- Carries two rear-loaded circuit boards in a 56×49×34 mm case. A cover closes the rear, the left and the top behind y 8.8.
- Datum, mm: x right from mid-width, y back from the front, z up from the underside.
- Front, centres (x, z): fiber module with feet 25.4×10.8 (-13.3, 22.1); jack 15.8×12 (9.7, 21.5); 3 mm lamps at x 23, z 24.9, 19.82, 14.74, 9.66.
- Right, centres (y, z): terminal 17.24×8.5 (24.5, 10.85); socket 9×11 (40.3, 12.1). A 10 mm board ledge, underside z 5, needs catching below the terminal.
- M3 pillars, seats z 2.5: (3.2, 21.3), (-21.7, 42.7). M3 feet, z 1: (18.5, 15.7), which earths the case, (18.5, 33.3), (-6, 43).
- M3 cover screws: top (-9.6, 5.3); underside (4, 43.8); left y 7.8, z 4.7, wall's inner face x -27.
- Pushes: fiber 40 N, jack 30 N, terminal 30 N.
- Air holes under 2.5 mm; top and underside flush.
- 3,000 yearly.

Two faces full of connectors, and boards that must go in from behind, call for one piece with floor, front, right side and a short top lip. I fold it from 1 mm zinc-coated DC01 steel, turret-punched and powder-coated. At 3,000 a year that needs no press tool of its own.

- Port openings have 0.35 mm a side, which covers bending scatter and paint.
- The sill below the terminal is at z 4.8, so it catches the board's ledge after 0.2 mm.
- The pillar seats are embossed 1.5 mm, which hides their screw heads. The other screws are countersunk, so both flat faces stay flush.
- Two floor tabs stand 0.3 mm inside the side walls. Their tapped collars give 2.1 mm of thread, about four turns. The left one takes the cover; the right one ties the floor to the chassis's own side, which otherwise hangs on the front bend alone.
- Forty-nine 2 mm holes let air through the side.
- The foot at (18.5, 15.7) earths the case, and powder insulates. An 8 mm circle round its hole must be masked on the floor's inner face before coating, so that the 5.6 mm foot stands on bare zinc.

The model, in CadQuery:

```python
"""Chassis."""

import cadquery as cq

W, D, H = 56, 49, 34
T, BEND_R, SEAM = 1, 0.5, 0.2
FIT = 0.3  # between the floor's tabs and the side walls: two coats of powder and a bend's scatter
BEND = T + BEND_R
INSIDE = W / 2 - T  # inner faces of the sides
FLAT_X = W / 2 - BEND  # where the sides' bends start
EDGE_X = 27.3  # right edge of lip and floor
SIDE_Z = (T + SEAM, H - T - SEAM)
CORNER_R = 1
LIP = 8.8
TAB_X, TAB_W, TAB_H, RELIEF, RELIEF_DEEP = INSIDE - FIT, 7.2, 8.2, 1.2, 0.5  # screw tabs of the floor
M3, M3_CLEAR, SINK_D, SINK_HOLE, COLLAR_H = 3, 3.4, 5.4, 4, 1.1  # the collars give four turns of thread
TOP_SCREW, SIDE_SCREW = (-9.6, 5.3), (7.8, 4.7)
FOOT_SCREW = (4, 43.8)
VENT_D, VENT_FIRST, VENT_PITCH = 2, (3.6, 30.5), (3.5, 3.4)
RIGHT_ROWS = (13, 13, 9, 4, 4, 3, 3)  # vents in each row, from the top
PORT_GAP = 0.35  # 0.25 for bends and boards, and the powder coat
PCB = 1.6
SPACER_L = 25
BOSS_D = 7
BOSS_H = 1.5
STANDOFF_L = 4
MAIN_Z, POWER_Z = T + BOSS_H + SPACER_L, T + STANDOFF_L + PCB  # component faces: the main board hangs parts down, so its x runs to the left
SPACERS = [(3.2, 21.3), (-21.7, 42.7)]
STANDOFFS = [(18.5, 15.7), (18.5, 33.3), (-6, 43)]  # two flank the terminal; the first carries the earth to the case
LEDGE_W = 10
SILL_GAP = 0.2
SC_AT = (13.3, 23.8)
SC_W = 25.4
SC_H = 9.8
SC_FEET = 1
RJ_AT = (-9.7, 4.2)
RJ_W = 15.8
RJ_H = 12
LED_AT = (-23, 3.6)
LED_D = 3
LED_PITCH = 5.08
LED_FIRST = 2.6
LED_LEVELS = [LED_FIRST + n * LED_PITCH for n in range(4)]
TERM_AT = (23.9, 24.5)
TERM_W = 17.24
TERM_H = 8.5
DC_AT = (14.8, 40.3)
DC_W = 9
DC_H = 11


def around(middle, size, gap=0):
    return middle - size / 2 - gap, middle + size / 2 + gap


def vents(rows):
    return [(VENT_FIRST[0] + k * VENT_PITCH[0], VENT_FIRST[1] - row * VENT_PITCH[1]) for row, count in enumerate(rows) for k in range(count)]


TAB_Y = around(SIDE_SCREW[0], TAB_W)
FRONT_WINDOWS = [(*around(-SC_AT[0], SC_W, PORT_GAP), *around(MAIN_Z - (SC_FEET + SC_H) / 2, SC_FEET + SC_H, PORT_GAP)),
                 (*around(-RJ_AT[0], RJ_W, PORT_GAP), *around(MAIN_Z - RJ_H / 2, RJ_H, PORT_GAP))]
SIDE_WINDOWS = [(*around(TERM_AT[1], TERM_W, PORT_GAP), *around(POWER_Z + TERM_H / 2, TERM_H, PORT_GAP)),
                (*around(DC_AT[1], DC_W, PORT_GAP), *around(POWER_Z + DC_H / 2, DC_H, PORT_GAP))]
SILL = POWER_Z - PCB - SILL_GAP
LEDGE_WINDOW = (*around(TERM_AT[1], LEDGE_W, PORT_GAP), SILL, SILL + 6)  # opens into the terminal's window
LED_HOLES, LED_HOLE = [(-LED_AT[0], MAIN_Z - z) for z in LED_LEVELS], LED_D + 2 * PORT_GAP


def span(plane, u0, u1, v0, v1):
    """A rectangle between limits, on the workplane."""
    return plane.moveTo((u0 + u1) / 2, (v0 + v1) / 2).rect(abs(u1 - u0), abs(v1 - v0))


def folded(plane, u, v):
    """The section of sheet that runs from the origin to u and bends up to v."""
    return (
        plane.moveTo(0, 0)
        .lineTo(u - BEND, 0)
        .tangentArcPoint((BEND, BEND))
        .lineTo(u, v)
        .lineTo(u - T, v)
        .lineTo(u - T, BEND)
        .tangentArcPoint((-BEND_R, -BEND_R))
        .lineTo(0, T)
        .close()
    )


# lip, front and floor
chassis = (
    cq.Workplane("YZ", origin=(-W / 2, 0, 0))
    .moveTo(LIP, H)
    .lineTo(BEND, H)
    .tangentArcPoint((-BEND, -BEND))
    .lineTo(0, BEND)
    .tangentArcPoint((BEND, -BEND))
    .lineTo(D, 0)
    .lineTo(D, T)
    .lineTo(BEND, T)
    .tangentArcPoint((-BEND_R, BEND_R))
    .lineTo(T, H - BEND)
    .tangentArcPoint((BEND_R, BEND_R))
    .lineTo(LIP, H - T)
    .close()
    .extrude(W / 2 + FLAT_X)
)
for limits in ((BEND, LIP, H - T, H), (BEND, D, 0, T)):
    edge = span(cq.Workplane("YZ", origin=(FLAT_X, 0, 0)), *limits).extrude(EDGE_X - FLAT_X)
    chassis = chassis.union(edge)

# corner to the right side
corner = folded(cq.Workplane("XY", origin=(0, 0, BEND)), W / 2, 2 * BEND).extrude(H - 2 * BEND)
side = (
    span(cq.Workplane("YZ", origin=(INSIDE, 0, 0)), BEND, D, *SIDE_Z)
    .extrude(T)
    .edges("|X and >Y")
    .fillet(CORNER_R)
)
chassis = chassis.union(corner).union(side)
chassis = chassis.cut(
    cq.Workplane("YZ", origin=(INSIDE, 0, 0)).pushPoints(vents(RIGHT_ROWS)).circle(VENT_D / 2).extrude(T)
)
for window in (*SIDE_WINDOWS, LEDGE_WINDOW):
    chassis = chassis.cut(span(cq.Workplane("YZ", origin=(INSIDE, 0, 0)), *window).extrude(T))

for window in FRONT_WINDOWS:
    chassis = chassis.cut(span(cq.Workplane("XZ"), *window).extrude(-T))
chassis = chassis.cut(cq.Workplane("XZ").pushPoints(LED_HOLES).circle(LED_HOLE / 2).extrude(-T))

# screw tabs between their reliefs
relief = span(
    cq.Workplane("XY"), TAB_X - BEND - RELIEF_DEEP, W / 2, TAB_Y[0] - RELIEF, TAB_Y[1] + RELIEF
).extrude(T)
tab = (
    folded(cq.Workplane("XZ", origin=(0, TAB_Y[1], 0)), TAB_X, TAB_H)
    .extrude(TAB_W)
    .copyWorkplane(cq.Workplane("YZ", origin=(TAB_X, 0, 0)))
    .pushPoints([SIDE_SCREW])
    .circle((M3 + T) / 2)
    .extrude(-(T + COLLAR_H))
    .pushPoints([SIDE_SCREW])
    .circle(M3 / 2)
    .cutBlind(-(T + COLLAR_H))
)
chassis = chassis.cut(relief).cut(relief.mirror("YZ")).union(tab).union(tab.mirror("YZ"))

# countersinks in the top, the right side and the floor
chassis = (
    chassis.copyWorkplane(cq.Workplane("XY", origin=(0, 0, H)))
    .pushPoints([TOP_SCREW])
    .cskHole(SINK_HOLE, SINK_D, 90, depth=T)
    .copyWorkplane(cq.Workplane("YZ", origin=(W / 2, 0, 0)))
    .pushPoints([SIDE_SCREW])
    .cskHole(SINK_HOLE, SINK_D, 90, depth=T)
    .copyWorkplane(cq.Workplane("YX"))
    .pushPoints([(y, x) for x, y in (FOOT_SCREW, *STANDOFFS)])
    .cskHole(SINK_HOLE, SINK_D, 90, depth=T)
)

# bosses pressed up from the floor
boss = cq.Solid.makeCone(BOSS_D / 2 + BOSS_H, BOSS_D / 2, BOSS_H)
bosses = cq.Workplane("XY").pushPoints(SPACERS).eachpoint(lambda at: boss.moved(at), True)
chassis = (
    chassis.union(bosses.translate((0, 0, T)))
    .cut(bosses)
    .cut(cq.Workplane("XY").pushPoints(SPACERS).circle(M3_CLEAR / 2).extrude(T + BOSS_H))
)

result = chassis
```
